Water for filling pots runs along this arm, from a swivelling hub to a valve housing at its tip. The hub is a brass cylinder 26 mm in diameter on an upright axis, with an 8 mm water port facing the arm. The tip's shoulder, 27 mm across, stands 286 mm from that axis, and a spigot 15.9 mm in diameter and 8 mm long points back from it into the arm. Both joints are silver-brazed. A pot may press down with 50 N at 353 mm from the hub's axis, and the water reaches 500 kPa and 80 °C. The arm is in plain view, and 3,000 are made a year.

A straight drawn tube does this job without bending or drilling. The spigot fixes a 16 mm bore, with 0.1 mm left for the braze to run into.

For the wall I look at the hub's face, where the moment is 50 × 340 = 17,000 N·mm. A 1 mm wall would see 17,000 / 215 = 79 MPa, close to where brass softened by brazing yields. A 2 mm wall, 20 mm outside, brings that to 37 MPa.

The material is C260 brass, which is sold as drawn tube and brazes well. It is sawn to length and square at the tip end. At the hub end a 26.1 mm saddle is milled across it, so the tube wraps round the cylinder with an even braze gap and its bore covers the water port. Chrome goes on after brazing.

The part in CadQuery (millimetres):

```python
"""Spout tube."""

import cadquery as cq

PLAY = 0.1  # slip fits and braze gaps, on the diameter
SWIVEL_D = 26
REACH, TUBE_D, TUBE_WALL = 300, 20, 2
TIP_L = 28

TUBE_END = REACH - TIP_L / 2

swivel = cq.Workplane("XY").circle((SWIVEL_D + PLAY) / 2).extrude(TUBE_D, both=True)

result = (
    cq.Workplane("YZ")
    .circle(TUBE_D / 2)
    .circle(TUBE_D / 2 - TUBE_WALL)
    .extrude(TUBE_END)
    .cut(swivel)
)
```
